- Holds the idler pulley of a toothed-belt axis and slides along the axis to tighten the belt.
- The datum is the pulley's axis. The part runs in a channel 56 mm wide whose floor is 36 mm below the axis. A cover lies 46 mm above it.
- The pulley is 36 mm wide and 66 mm across its flanges, with a 1.5 mm ring at each side. It turns on a fixed axle of 15 mm.
- Behind the axis, two M6 screws, 28 mm apart and level with it, pull the part back. Their lock nuts end 61.8 mm from the axis before tightening, which takes up to 5 mm.
- The belt leaves toward the front, above and below the axis.
- Belt pull on the axle: up to 4.4 kN, from two strands at 2.2 kN each.
- Dry, indoors.
- 48 a year.

The channel guides the fork. It is 55 mm wide, with 0.5 mm of play at each side, and its underside rests on the floor, so it cannot tilt as the screws pull.

The pulley and its two rings need a 39 mm slot, which leaves two cheeks of 8 mm. The axle presses on them with 4,400 / (2 x 8 x 15) = 18 MPa, easy for 6061. The slot is open to the front for the belt and ends 42 mm behind the axis. That is 9 mm behind the flanges, but its rounded corners pass them at 1.4 mm, much as the cheeks do at 1.5 mm. The screws' tips may come through the slot's end.

The back wall is 13 mm thick, about two diameters of thread for the M6 screws. Its rear face is 55 mm from the axis, so 6.8 mm remain for tightening.

Milling from a block suits 48 a year. The slot's 10.5 mm corners take a 20 mm cutter. Both cheeks are bored in one pass, and an M4 set screw from above holds the axle.

The part in CadQuery (millimetres):

```python
"""Idler fork.

The origin is on the pulley's axis, midway between the cheeks. The belt leaves toward +x, so the fork's rear face looks LEFT, and BACK is one of its sides.
"""

import cadquery as cq

SIDES = (-1, 1)
LEAD_IN = 0.5  # chamfer where the axle goes in
CHANNEL_Z = -50
PULLEY_Z = -14
TENSION_Y = 14
FORK_BACK, FORK_NOSE, FORK_SLOT, FORK_SLOT_W, FORK_W, FORK_TOP = 55, 20, 42, 39, 55, 10
AXLE_D = 15
CORNER_R = 10.5

low, top = CHANNEL_Z - PULLEY_Z, FORK_TOP - PULLEY_Z

slot = (
    cq.Workplane("XY", origin=(0, 0, low))
    .box(2 * FORK_SLOT, FORK_SLOT_W, top - low, centered=(True, True, False))
    .edges("|Z")
    .fillet(CORNER_R)
)

fork = (
    cq.Workplane("XY", origin=(-FORK_BACK, 0, low))
    .box(FORK_BACK + FORK_NOSE, FORK_W, top - low, centered=(False, True, False))
    .cut(slot)
)

# A bore with its lead-in.
fork = (
    fork.copyWorkplane(cq.Workplane("ZX", origin=(0, FORK_W / 2, 0)))
    .pushPoints([(0, 0)])
    .cskHole(AXLE_D, AXLE_D + 2 * LEAD_IN, 90)
)

fork = (
    fork.copyWorkplane(cq.Workplane("ZY", origin=(-FORK_BACK, 0, 0)))
    .pushPoints([(0, s * TENSION_Y) for s in SIDES])
    .hole(6, FORK_BACK - FORK_SLOT + 3)
)

fork = (
    fork.copyWorkplane(cq.Workplane("XY", origin=(0, 0, top)))
    .pushPoints([(0, (FORK_W + FORK_SLOT_W) / 4)])
    .hole(4, top)
)

result = fork
```
